The face of a toy robot's tipping head forms the upper lip of its mouth and must shut over a fixed lower lip without resting on it, because the head's sides already stop on the body. Taking the middle of the seam as datum, the lower lip is an arc from 2.5 above it at 37.5 either side to 5.5 below it in the middle; the head's side walls, 2.5 thick and centred 33.25 either side, have 10.5 mm tabs at heights 12.25 and 32.25 with a screw at 22.25, and the top plate, whose underside is at 44.5, has slots for 10.5 mm tabs at 11 either side and a screw between. A child may push the head with 10 N in a dry room, and 20,000 are needed a year.

The lower edge has to follow the fixed lip, so I draw it as the same kind of arc, raised by 0.3 mm: from 2.8 at the sides to -5.2 in the middle. The gap keeps the face off the lip, and the head's sides stay the only stop.

A curved edge costs nothing extra on a laser, and every other feature is flat too, so this is 2.5 mm plywood, 75 wide. The side walls' tabs enter slots with 0.2 mm of play and end flush with the face. One 2.4 clearance hole midway between each pair takes a screw into the wall's edge. The top has two tabs with 0.4 mm lead-in corners and a slit 1.8 x 5 between them for the plate's screw. About 5 mm of wood stays between the lowest slot and the arc, the narrowest place along that edge.

The part in CadQuery (millimetres):

```python
"""Head front."""

import cadquery as cq

CLEAR_D, PILOT_D, SLIT_L = 2.4, 1.8, 5
T = 2.5
PLAY = 0.2
TAB = 10.5
LEAD_IN = 0.4
WIDTH = 75
INSET = 3
SEAM, LIP_END, LIP_MID, LIP_GAP, HEAD_HEIGHT = 86.5, 89, 81, 0.3, 44.5
WALL_X = WIDTH / 2 - INSET  # outer face of the side walls
JOINT_X = WALL_X - T / 2
END_TABS = [(-11, TAB), (11, TAB)]  # middle and length
HEAD_SCREW = HEAD_HEIGHT / 2
HEAD_TABS = [(HEAD_SCREW - 10, TAB), (HEAD_SCREW + 10, TAB)]


def slits(places):
    """Slits that the screws bite into, hanging from the x axis."""
    return (
        cq.Workplane("XY")
        .pushPoints([(x, -SLIT_L / 2) for x in places])
        .rect(PILOT_D, SLIT_L)
        .extrude(T)
    )


def slots(places, screws, x):
    """Slots for a row of tabs and the screw holes between them, along y at x."""
    row = cq.Workplane("XY").pushPoints([(x, y) for y in screws]).circle(CLEAR_D / 2).extrude(T)
    for middle, length in places:
        row = row.union(cq.Workplane("XY").center(x, middle).rect(T + PLAY, length + PLAY).extrude(T))
    return row


end, middle = LIP_END + LIP_GAP - SEAM, LIP_MID + LIP_GAP - SEAM
panel = (
    cq.Workplane("XY")
    .moveTo(WIDTH / 2, end)
    .lineTo(WIDTH / 2, HEAD_HEIGHT)
    .lineTo(-WIDTH / 2, HEAD_HEIGHT)
    .lineTo(-WIDTH / 2, end)
    .threePointArc((0, middle), (WIDTH / 2, end))
    .close()
    .extrude(T)
)

# Tabs with lead-in corners
for x, length in END_TABS:
    panel = panel.union(cq.Workplane("XY").center(x, HEAD_HEIGHT + T / 2).rect(length, T).extrude(T))
panel = panel.edges("|Z and >Y").chamfer(LEAD_IN)

panel = panel.cut(slits([0]).translate((0, HEAD_HEIGHT, 0)))
for side in (1, -1):
    panel = panel.cut(slots(HEAD_TABS, [HEAD_SCREW], side * JOINT_X))

result = panel
```
